- Frame of a small rope winch: holds motor and drum bearing in line. One design must suit left and right winches, the right one turned over.
- Datum: drum axis; lengths from the bearing's motor-side face.
- Bearing: 4 × 9 × 4.
- Motor: face at 52, pilot 13, four M3 on a 25 circle, screwed from the drum's side.
- Drum hub: 12.5 across, ends at 50.5.
- Rope guard: foot 19 behind the axis; two M3 from behind, at 12.25 and 26.25.
- Belt mount: 24 behind the axis; four M3 at 6.5 and 38.5, 11 above and below.
- Covers: M3 24 in front, at -3.5 on the axis and at 49, 11 below it; one 24 behind, at 49.
- Encoder board: spacers end at -7; two M2, 12.5 above and below.
- A 7.7 magnet holder turns with the drum past -4.
- Rope pull: 152 N at most, square to the axis.
- 40 a year.

Alignment rules here, not strength: 152 N on a wall 19 mm from the base gives only a few MPa. So I make one stiff U from a solid block of 6061-T6, 59 by 48 by 32 mm, with a 7 mm bearing wall, a 6 mm motor wall and a 5 mm base. A bolted frame would add joints that can shift.

The 13 mm pilot is wider than the bearing, so the 8.99 mm seat is bored through it in the same set-up, and the two are in line. The bearing goes in the same way. It stops on a 3 mm lip, whose 8.2 mm hole clears the magnet holder.

The motor's screws sit inside the U, where a straight key has no room. Four 6 mm holes in the bearing wall, opposite them, pass both screw heads and key.

Above and below the axis everything is alike, with a spare cover thread at 49 mm, so the same piece turned over fits the other side.

CAD program (FreeCAD, mm):

```python
"""Carrier. One frame for motor and bearing; it is the same either way up.

X (u) runs along the drum's axis toward the motor, with the bearing's motor-side face at x = -21.5; Y points behind the axis, Z up.
"""

import math
import FreeCAD as App
import Part
from FreeCAD import Vector

LEFT, RIGHT = 1, -1  # here only the signs that set the two guard screws either side of the guard's middle
SIDES = (LEFT, RIGHT)
M3_CLEAR = 3.4
LEAD_IN = 0.3  # chamfer of seats, bores and shaft ends
MOUNT_SCREWS = [(u, z) for u in (-15, 17) for z in (-11, 11)]
FRONT_SCREWS = [(-25, 0), (27.5, -11)]  # u, z
CARRIER_H, CARRIER_V, CARRIER_BASE = 32, 24, 5
BEARING_WALL, MOTOR_WALL = (-28.5, -21.5), (24.5, 30.5)
PILOT_D, MOTOR_PCD, ACCESS_D, CUP_HOLE, THREAD_DEPTH = 13, 25, 6, 8.2, 8
BEARING_W = 4
BEARING_SEAT = 8.99
BARREL_U = (-21, 16.5)
GUARD_SCREW_U = 7
ENCODER_SCREW_Z = 12.5


def sin(degrees):
    return math.sin(math.radians(degrees))


def cos(degrees):
    return math.cos(math.radians(degrees))


def slab(x, y, z):
    return Part.makeBox(x[1] - x[0], y[1] - y[0], z[1] - z[0], Vector(x[0], y[0], z[0]))


def bore_x(d, x, y=0, z=0):
    return Part.makeCylinder(d / 2, x[1] - x[0], Vector(x[0], y, z), Vector(1, 0, 0))


def bore_y(d, y, u, z):
    return Part.makeCylinder(d / 2, y[1] - y[0], Vector(u, y[0], z), Vector(0, 1, 0))


GUARD_U = sum(BARREL_U) / 2
GUARD_SCREWS = [(GUARD_U + k * GUARD_SCREW_U, 0) for k in SIDES]
MOTOR_SCREWS = [(MOTOR_PCD / 2 * cos(a), MOTOR_PCD / 2 * sin(a)) for a in (45, 135, 225, 315)]
BEARING_U = BEARING_WALL[1] - BEARING_W

half, motor_u = CARRIER_H / 2, FRONT_SCREWS[1][0]
carrier = slab((BEARING_WALL[0], MOTOR_WALL[1]), (-CARRIER_V, CARRIER_V), (-half, half))
carrier = carrier.cut(slab((BEARING_WALL[1], MOTOR_WALL[0]), (-CARRIER_V, CARRIER_V - CARRIER_BASE), (-half, half)))

holes = [bore_x(PILOT_D, MOTOR_WALL)]
holes += [bore_x(M3_CLEAR, MOTOR_WALL, y, z) for y, z in MOTOR_SCREWS]
holes.append(bore_x(CUP_HOLE, BEARING_WALL))
holes += [bore_x(ACCESS_D, BEARING_WALL, y, z) for y, z in MOTOR_SCREWS]  # a key reaches the motor's screws through these
holes += [bore_x(2, BEARING_WALL, 0, z) for z in (ENCODER_SCREW_Z, -ENCODER_SCREW_Z)]
holes.append(bore_x(BEARING_SEAT, (BEARING_U, BEARING_WALL[1])))  # seat of the 684 bearing
for hole in holes:
    carrier = carrier.cut(hole)

rims = [
    e
    for e in carrier.Edges
    if isinstance(e.Curve, Part.Circle)
    and any(
        abs(2 * e.Curve.Radius - d) < 0.01 and abs(e.CenterOfMass.x - x) < 0.01
        for d, x in ((BEARING_SEAT, BEARING_WALL[1]), (PILOT_D, MOTOR_WALL[1]))
    )
]
carrier = carrier.makeChamfer(LEAD_IN, rims)

base = (CARRIER_V - CARRIER_BASE, CARRIER_V)
holes = [bore_y(3, base, u, z) for u, z in MOUNT_SCREWS]
holes += [bore_y(M3_CLEAR, base, u, z) for u, z in GUARD_SCREWS]
for d, depth in ((3, THREAD_DEPTH), (2.5, THREAD_DEPTH + 1.5)):
    for u, z in (*FRONT_SCREWS, (motor_u, -FRONT_SCREWS[1][1])):
        holes.append(bore_y(d, (-CARRIER_V, -CARRIER_V + depth), u, z))
    holes.append(bore_y(d, (CARRIER_V - depth, CARRIER_V), motor_u, 0))
for hole in holes:
    carrier = carrier.cut(hole)

result = carrier
Part.show(result)
```
